Two wheel rockers, one on each side of a mobile robot, swing ±5° about one common line, and this piece carries both. Measured from the robot's middle, the chassis's side walls are 3 mm steel sheet with outer faces at ±180 mm. Each rocker has a bronze bush of 20 mm bore from 180.3 to 208 mm, with a 4.5 mm chamfer at its inner end. The wheels on each rocker push it up with as much as 1.2 kN in all, 236 mm from the middle, and it must be kept from sliding off, yet come off for service. The place is low under the robot, dusty and sometimes wet, and the chassis is powder coated after welding. One a year.

A stub in each wall would twist the 3 mm sheet and would have to be lined up with its partner. One bar through both walls puts the pivots on one line by itself, and each end's bending is held by two walls 360 mm apart. It is welded to them, and the bush's chamfer clears the bead.

I use 20 mm bright mild steel, which welds well and needs turning only at the ends. There it is 19.9 mm, for 0.1 mm of running play. A powder coat of some 0.07 mm a side would fill that, so the turned ends and their threads are masked for it, and the ends are greased against rust before the rockers go on. The wheels stand outside the rocker, so at the wall's face the load makes 1,200 x 56 = 67,200 N mm, or 87 MPa, well under the steel's yield of 235.

The bar ends at 208.3 mm, 0.3 beyond the bush, and each end is tapped M6, 16 deep. A washer screwed hard on the end therefore keeps the rocker on without clamping it.

The model, in OpenSCAD:

```openscad
// Pivot bar.

$fn = 96;

PITCH = 1.0;  // M6
CORE = 5.0;
LEAD_IN = 0.5;
TUB_HALF = 180;
ROCKER_X = 190;
ROCKER_THICK = 18;
PIVOT_D = 20;
JOURNAL = PIVOT_D - 0.1;
END_THREAD = 16;
PIVOT_HALF = ROCKER_X + ROCKER_THICK + 0.3;
eps = 0.01;

function drill_point(d) = d / 2 / tan(59);

// A blind thread at its major diameter, with the core drilled two pitches deeper.
module tapped(d, depth) {
    core = CORE / 2;
    floor_z = -depth - 2 * PITCH;
    rotate_extrude()
        polygon([
            [0, eps],
            [d / 2, eps],
            [d / 2, -depth],
            [core, -depth],
            [core, floor_z],
            [0, floor_z - drill_point(2 * core)]
        ]);
}

// The full-length journal, with a lead-in chamfer at each end.
module journals() {
    journal = JOURNAL / 2;
    rotate_extrude()
        polygon([
            [0, -PIVOT_HALF],
            [journal - LEAD_IN, -PIVOT_HALF],
            [journal, -PIVOT_HALF + LEAD_IN],
            [journal, PIVOT_HALF - LEAD_IN],
            [journal - LEAD_IN, PIVOT_HALF],
            [0, PIVOT_HALF]
        ]);
}

difference() {
    union() {
        cylinder(h = 2 * TUB_HALF, d = PIVOT_D, center = true);
        journals();
    }
    for (turn = [0, 180])
        rotate([turn, 0, 0])
            translate([0, 0, PIVOT_HALF])
                tapped(6, END_THREAD);
}
```
